A water-cooled funnel hangs round the growing crystal in a silicon puller, and this part is its outer skin, which also closes the water space at the bottom. From the underside of the ring that carries it, where water flows through a groove of 730 to 760 mm diameter, an inner cone 5 mm thick narrows at 18.5° to the axis, from 720 mm bore to 362 mm at 535 mm down, and that bore must stay free for the ingot. Water at 4 bar fills the gap, and vacuum with hot argon and silicon monoxide lies outside; a graphite funnel surrounds it, 800 mm across at 15 mm down and 457 mm at 540 mm. Build rate: 200 a year.

This skin holds 5 bar from inside, close above the melt. It runs parallel to the inner cone from a 760 mm mouth, which meets the groove's outer edge, so the water gap is an even 14 mm.

The wall is 5 mm thick. At the mouth, where the radius is largest, the hoop stress is 0.5 x 380 / (5 x cos 18.5°) = 40 MPa. About 20 mm remains to the graphite funnel.

Wall and floor are one piece. The floor turns in under the inner cone and ends at the same 362 mm bore, so the lower outer corner, which faces the heat, has no weld. That corner has a radius of 10 mm inside and 15 mm outside, which keeps the wall at 5 mm round the bend.

The part is spun as a cup from thicker 316L plate and then turned on both sides, because spinning alone would leave the wall uneven. Electropolishing leaves a surface that cleans easily.

The part in FreeCAD (millimetres):

```python
"""Jacket outer cone."""

from math import cos, radians, tan
import FreeCAD as App
import Part
from FreeCAD import Vector

JACKET_BORE = 720
JACKET_CHANNEL = (730, 760)
CONE_H = 535
CONE_TAPER = 18.5
CONE_WALL = 5


def on_cone(mouth, z, out=0):
    """A point (r, z) of the cone whose bore is mouth at z = 0, or of the surface that lies out from it."""
    return mouth / 2 + out / cos(radians(CONE_TAPER)) + z * tan(radians(CONE_TAPER)), z


def rounded_cone(low, high, radius):
    """A solid cone about z between two points (r, z), with its lower rim rounded."""
    (r1, z1), (r2, z2) = low, high
    cone = Part.makeCone(r1, r2, z2 - z1, Vector(0, 0, z1))
    rim = [e for e in cone.Edges if abs(e.CenterOfMass.z - z1) < 1e-3]
    return cone.makeFillet(radius, rim)


mouth, (throat, _), under = JACKET_CHANNEL[1], on_cone(JACKET_BORE, -CONE_H), -CONE_H - CONE_WALL

outside = rounded_cone(on_cone(mouth, under, CONE_WALL), on_cone(mouth, 0, CONE_WALL), 3 * CONE_WALL)
inside = rounded_cone(on_cone(mouth, -CONE_H), on_cone(mouth, 0), 2 * CONE_WALL)
opening = Part.makeCylinder(throat, 2 * CONE_WALL, Vector(0, 0, under))

result = outside.cut(inside).cut(opening)
Part.show(result)
```
